- Covers and seals the ring of screws that joins a robot's forearm to its elbow.
- Datum: the forearm's end face.
- Seat: 90 mm across, from 7 to 21 mm. A metal trim ring before it and the forearm behind it are both 93 mm across.
- Sixteen M5 countersunk heads lie in the seat, 14 mm from the datum, each 11.2 mm wide.
- It must go on over the 93 mm trim ring, and come off for repair without tools that scratch paint.
- Coolant and oil splashes; people touch it.
- It does not move in use.
- 500 a year.

A closed ring has no joint to leak, but it must pass a 93 mm rim and then grip a 90 mm seat. Rubber does both, and NBR withstands oil and coolant. Compression moulding suits so simple a section.

The bore is moulded at 89 mm. On its seat the band is stretched by about 1 %, which holds it without glue. Passing the trim ring takes 4.5 %, which a hand can manage.

It is 14 mm wide and fills the seat, so it overlaps the screw heads by 1.4 mm on each side. That strip is what keeps splashes out of the holes.

As moulded the band is 2 mm thick and 93 mm outside. Stretched on its seat it stands roughly 0.5 mm proud of its neighbours.

The model, in FreeCAD:

```python
"""Forearm link band."""

import math

import FreeCAD as App
import Part
from FreeCAD import Vector

BAND_BORE = 0.99  # of the seat: the bands over the coupling screws are moulded small, and stretched

rim_r = 46.5
ring_w = 7
link_band_w = 14
seat_r = 45

band_bore = math.floor(10 * BAND_BORE * seat_r) / 10


def band(low, high):
    """Seals the coupling screws' holes. Drawn as moulded; stretched on its seat it stands about 0.5 higher"""
    base = Vector(0, 0, low)
    outer = Part.makeCylinder(rim_r, high - low, base)
    bore = Part.makeCylinder(band_bore, high - low, base)
    return outer.cut(bore)


result = band(ring_w, ring_w + link_band_w)
Part.show(result)
```
